Each finger of a robot hand is a module built on this body. Datum: finger's mid-plane x = 0, knuckle height z = 0, palm toward -y; mm.

1. Gearmotors 10 × 32: axes x ±5.35, y 18.6, faces z -21.5, M1.6 face screws.
2. Ball screws: x ±5.35, y 9, each in two bearings 6 across, flanges 3.8 apart, the upper on z -20.5. Sliders 7.45 across run below. Their lugs, x ±2.3 to ±4.6, reach forward to the rods and land on the stop pin; the rods' studs in them travel from z -53 to -30. Gears 10.4 across, z -19.7 to -17.7, join screws and motors.
3. Stop pin, 2 across, along x at y 1.4, z -56. A spring 3.5 across runs from it to y 1, z -9.9.
4. Swing pin, 2 across, along y at z -4, through a hub from y -13.3 to -7.8. A front plate, back face y -13.6, holds its other end. A peg on the body at x 0, z -9.6 places the plate; M1.6 screws at x 6.4, z -6.6 and x -5, z -9.6 hold it.
5. Palm frame: slot 4.06 wide, floor y -4.5, back face y -3.2; M2 screws at z -28.8 and -55.5.
6. Two rods push the finger with 63 N each, twice that for short times, at x ±6.9, y 0.6.
7. Modules stand 23 apart. 1,200 a year.
8. Leads: the motors' two, 1.4 across, cross the body's lower end toward the palm at x 0. The finger's two are held by a flat sleeve, 3.1 × 1.8 and 2.5 long, glued in at x 4.5 to 6.3; it runs down from y -7.5, z -10.4, leaning 15° toward the palm.

Motors, screws and knuckle must stay in line, so one milled piece of 7075 holds them all. It is 21.8 mm wide, which leaves 1.2 mm to the next module.

Both sliders run in bores of 7.5 mm. The deck between each pair of bearing flanges is 3.76 mm thick, 0.04 less than the flanges' distance, so it never holds the bearings apart.

The rods push the finger up and the screws down, with 126 N in all and twice that for short times, and the body has to tie knuckle and deck together. A brace does this with two walls, 0.85 mm thick at their thinnest, one on each side of the spring. They flare into the block on radii of 3 and 1.55 mm.

In front a 4 mm web fits the frame's slot and takes one of the M2 screws. A shoe further down takes the other and holds the stop pin. A slot behind the pin lets the spring's hook go down and be drawn up onto it, so the spring can be changed with the pin in place.

The model, in CadQuery:

```python
"""Finger base. Carries two gearmotors, their ball screws and the knuckle. Its web and shoe lie in the frame's slot; the shoe holds the sliders' stop pin."""

import math
import cadquery as cq

PIN = 2  # hinge pins, journals and motor shafts
TIGHT, PLAY = 0.02, 0.03  # interference of press fits; what a turned or ground journal is under size
PRESS = PIN - TIGHT
BOND = 0.02
LEAD_IN = 0.3
BREAK = 0.15
POINT = 0.3  # a drill's point, in diameters
CLEAR = {1.6: 1.8, 2: 2.2, 2.5: 2.7, 3: 3.4}  # clearance holes
HEAD = {1.6: 3, 2: 3.8}
SPINDLE_BEARING, FLANGE_T = (6, 2.5, 7.2), 0.6  # flanged angular-contact bearings: outside, width, flange
SWING_Z = -4
HALF = 8
HEEL_BALL = (0.6, -7)
ROD_LENGTH = 43.5
HUB_D = 5.2
PLATE_Y, PLATE_T, CHEEK_Y = -15.1, 1.5, (-7.5, -5)
PLATE_SCREWS, PLATE_PEG = [(6.4, -6.6), (-5, -9.6)], (0, -9.6)
MODULE = 0.4
BASE_TEETH = 24
DRIVE_X, SCREW_Y = 5.35, 9
MOTOR_Y = SCREW_Y + MODULE * BASE_TEETH
BASE_HALF, BASE_FRONT, BASE_BACK, BASE_TOP, BASE_BOTTOM = 10.9, 4.4, 13.4, -20.5, -62
PAIR = 2 * (SPINDLE_BEARING[1] - FLANGE_T)  # between the flanges of a spindle's matched bearings, whose rings abut
DECK = PAIR - 0.04  # it never holds them apart
CRADLE_Z, WEB, WEB_FRONT, WEB_BACK, WEB_END, POST_Z = -29, 2, -4.5, -1.9, -31.3, (-12, -7.2)
BRACE_HALF, BRACE_Z, SHOE_Z, SLOT_W, LEAD_SLOT_Z = 4.5, (-27, -14.8), (-58, -53.5), 1.6, -59
GUSSET_R, BRACE_R = 3, 1.55  # where the brace's walls meet the block: beside them, and under them
BASE_SCREWS_Z = (-28.8, -55.5)
BASE_MOTOR_D = 10
MOTOR_SEAT = 1
SLIDER_D = 7.5
LUG_R = 2
STROKE = (-2.5, 20.5)
SLIDER_Z = HEEL_BALL[1] - ROD_LENGTH
STOP_PIN = (1.4, SLIDER_Z + STROKE[0] - LUG_R - PIN / 2)
SPRING_D = 3.5
SPRING_WAY = (3.65, -2.9, 5.4)
WAY_R = 2.55  # in the corners of the spring's way
HOOK_WAY = STOP_PIN[0] + PIN / 2 + SPRING_D + 0.5  # the spring's lower hook goes down behind the stop pin, in a slot that ends here
LEAD_DEEP = 1.8
GRIP_W = 3.1
GRIP_L = 2.5
BASE_GRIP = (-7.5, -10.4, 255)
FRAME_Y = (-6.2, -3.2)


def plane(axis, at):
    """The workplane square to an axis. Its coordinates are (y, z), (x, z) or (x, y)."""
    name, origin = {"x": ("YZ", (at, 0, 0)), "y": ("XZ", (0, at, 0)), "z": ("XY", (0, 0, at))}[axis]
    return cq.Workplane(name, origin=origin)


def box(x0, x1, y0, y1, z0, z1):
    return cq.Workplane("XY").box(x1 - x0, y1 - y0, z1 - z0, centered=False).translate((x0, y0, z0))


def bar(axis, a, b, p, q, r):
    """A round-ended bar from p to q, extruded along an axis from a to b."""
    angle = math.degrees(math.atan2(q[1] - p[1], q[0] - p[0]))
    return (
        plane(axis, a)
        .moveTo((p[0] + q[0]) / 2, (p[1] + q[1]) / 2)
        .slot2D(math.dist(p, q) + 2 * r, 2 * r, angle)
        .extrude(a - b if axis == "y" else b - a)
    )


def hole(axis, mouth, end, d, *places, blind=False, lead=0):
    """Drilled holes from their mouth to end; a blind one ends in the drill's point. lead: a chamfer or countersink at the mouth."""
    way = math.copysign(1, end - mouth)
    flip = -1 if axis == "y" else 1
    start = [(0, mouth), (d / 2 + lead, mouth), (d / 2, mouth + way * lead)] if lead else [(0, mouth), (d / 2, mouth)]
    profile = [*start, (d / 2, end), (0, end + way * POINT * d * blind)]
    drill = cq.Workplane("XZ").polyline([(r, flip * s) for r, s in profile]).close().revolve(360, (0, 0, 0), (0, 1, 0)).val()
    return plane(axis, 0).pushPoints(places).eachpoint(lambda loc: drill.moved(loc), True)


def sunk(axis, mouth, end, size, *places):
    """Clearance holes for countersunk screws."""
    return hole(axis, mouth, end, CLEAR[size], *places, lead=(HEAD[size] - CLEAR[size]) / 2)


def face_holes(d, x=0, y=0):
    """The two tapped holes in the face of a gearmotor of that diameter."""
    return [(x + s * d / 4, y + s * d / 4) for s in (-1, 1)]


DRIVES_X = (-DRIVE_X, DRIVE_X)


def beside(station, along):
    """A station is (y, z) and a direction, in degrees from y toward z. This is the point that far along it."""
    y, z, way = station
    return y + along * math.cos(math.radians(way)), z + along * math.sin(math.radians(way))


(low, high), (half, front, back), bores = BRACE_Z, SPRING_WAY, [(x, SCREW_Y) for x in DRIVES_X]
motors = [(x, MOTOR_Y) for x in DRIVES_X]

base = box(-BASE_HALF, BASE_HALF, BASE_FRONT, BASE_BACK, BASE_BOTTOM, BASE_TOP)
cradle_r = BASE_HALF - DRIVE_X
cradle = box(-BASE_HALF, BASE_HALF, SCREW_Y, MOTOR_Y + cradle_r, CRADLE_Z, BASE_TOP).edges("|Z and >Y").fillet(cradle_r)

neck = [(-9, POST_Z[0]), (-7.5, POST_Z[0] - 2), (-7.5, BASE_TOP + 2), (-5.5, BASE_TOP)]
web = (
    plane("x", -WEB)
    .polyline([
        *neck, (WEB_FRONT, BASE_TOP), (WEB_FRONT, WEB_END), (WEB_BACK, WEB_END), (WEB_BACK, high),
        (-3.6, high), (CHEEK_Y[1], POST_Z[1]), (-9, POST_Z[1]),
    ])
    .close()
    .extrude(2 * WEB)
)
shoe = box(-WEB, WEB, WEB_FRONT, BASE_FRONT, *SHOE_Z)

brace = (
    plane("x", -BRACE_HALF)
    .polyline([
        *neck, (FRAME_Y[1] + 0.1, BASE_TOP), (FRAME_Y[1] + 0.1, low), (BASE_FRONT, low), (BASE_FRONT, BASE_TOP),
        (3.4, BASE_TOP), (3.4, high - 2.2), (1.2, high), (-3.6, high), (-5.4, POST_Z[0] + 2), (-9, POST_Z[0] + 2),
    ])
    .close()
    .extrude(2 * BRACE_HALF)
    .edges(cq.selectors.NearestToPointSelector((0, -3.6, high)))
    .fillet(1.5)
)

toe, start = BRACE_HALF + GUSSET_R, BASE_FRONT - GUSSET_R  # its walls carry the force of both rods, and flare into the block behind them
bow = GUSSET_R * math.sqrt(0.5)
side = (
    plane("x", -toe)
    .polyline([(start, BASE_TOP), (start, low), (BASE_FRONT, low), (BASE_FRONT, CRADLE_Z), (SCREW_Y, CRADLE_Z), (SCREW_Y, BASE_TOP)])
    .close()
    .extrude(2 * toe)
    .edges(cq.selectors.NearestToPointSelector((0, BASE_FRONT, low)))
    .fillet(BRACE_R)
)
gussets = (
    plane("z", CRADLE_Z)
    .moveTo(-BRACE_HALF, start)
    .lineTo(BRACE_HALF, start)
    .threePointArc((toe - bow, start + bow), (toe, BASE_FRONT))
    .lineTo(-toe, BASE_FRONT)
    .threePointArc((bow - toe, start + bow), (-BRACE_HALF, start))
    .close()
    .extrude(BASE_TOP - CRADLE_Z)
    .intersect(side)
)

# the leads' sleeve lies between this jaw and the post
jaw = brace.translate((LEAD_DEEP, 0, 0)).intersect(
    box(BRACE_HALF, BRACE_HALF + LEAD_DEEP, BASE_GRIP[0], 0, BASE_GRIP[1] - 3, BASE_GRIP[1] - 0.3)
)

post_front = PLATE_Y + PLATE_T
post = box(-7.4, 7.8, post_front, -9, *POST_Z).edges("|Y").fillet(1)
peg = plane("y", post_front).moveTo(*PLATE_PEG).circle((PIN - PLAY) / 2).extrude(post_front - (PLATE_Y + 0.3))

base = (
    base.union(cradle)
    .union(web)
    .union(shoe)
    .union(brace)
    .union(gussets)
    .union(jaw)
    .union(post)
    .union(bar("y", post_front, -9, PLATE_SCREWS[0], (PLATE_SCREWS[0][0], POST_Z[1] - 2), 1.4))
    .union(box(-HUB_D / 2, HUB_D / 2, post_front, CHEEK_Y[1], *POST_Z))
    .union(bar("y", *CHEEK_Y, (0, SWING_Z), (0, POST_Z[1] - 1), HUB_D / 2))
    .union(peg)
)

nose = front - WAY_R * (math.sqrt(2) - 1)  # the spring's way narrows at 45 degrees in front, where the web joins the walls
spring_way = (
    plane("z", low)
    .polyline([(0, nose), (half, nose + half), (half, back), (-half, back), (-half, nose + half)])
    .close()
    .extrude(high + 1 - low)
    .edges("|Z")
    .fillet(WAY_R)
)
base = (
    base.cut(spring_way)
    .cut(box(-half, half, WEB_BACK, back, WEB_END, low).edges("|Z").fillet(WAY_R))
    .cut(box(-WEB - 1, WEB + 1, BASE_FRONT, HOOK_WAY, SHOE_Z[1], WEB_END))
    .cut(bar("z", BASE_BOTTOM, SHOE_Z[1], (0, STOP_PIN[0] - 1.4), (0, HOOK_WAY - SLOT_W / 2), SLOT_W / 2))  # for its hook
    .cut(bar("x", BRACE_HALF, HALF, beside(BASE_GRIP, -1), beside(BASE_GRIP, GRIP_L + 1), GRIP_W / 2))
    .cut(bar("z", BASE_BOTTOM, LEAD_SLOT_Z, (0, BASE_FRONT - 1), (0, BASE_BACK + 1), SLOT_W / 2))  # for the motors' leads
    .cut(hole("x", WEB, -WEB, PRESS, STOP_PIN, lead=BREAK))
    .cut(hole("y", CHEEK_Y[0], CHEEK_Y[1], PIN, (0, SWING_Z), lead=LEAD_IN))
    .cut(hole("y", post_front, -9, 1.6, *PLATE_SCREWS))
    .cut(hole("y", WEB_FRONT, STOP_PIN[0] - 1.4, 2, *[(0, z) for z in BASE_SCREWS_Z], blind=True))
    .cut(hole("z", BASE_BOTTOM, BASE_TOP - DECK, SLIDER_D, *bores, lead=LEAD_IN))
    .cut(hole("z", BASE_TOP, BASE_TOP - DECK, SPINDLE_BEARING[0] + BOND, *bores))
    .cut(hole("z", CRADLE_Z, BASE_TOP - MOTOR_SEAT, BASE_MOTOR_D + 0.05, *motors))
    .cut(hole("z", BASE_TOP, BASE_TOP - MOTOR_SEAT, CLEAR[2], *motors))
    .cut(sunk("z", BASE_TOP, BASE_TOP - MOTOR_SEAT, 1.6, *[p for x, y in motors for p in face_holes(BASE_MOTOR_D, x, y)]))
)
for x in (-WEB - 1.35, WEB + 1.35):
    base = base.cut(bar("y", BASE_FRONT - BRACE_R, SCREW_Y - 1, (x, BASE_BOTTOM - 3), (x, low - 1.4), 1.35))

result = base
```
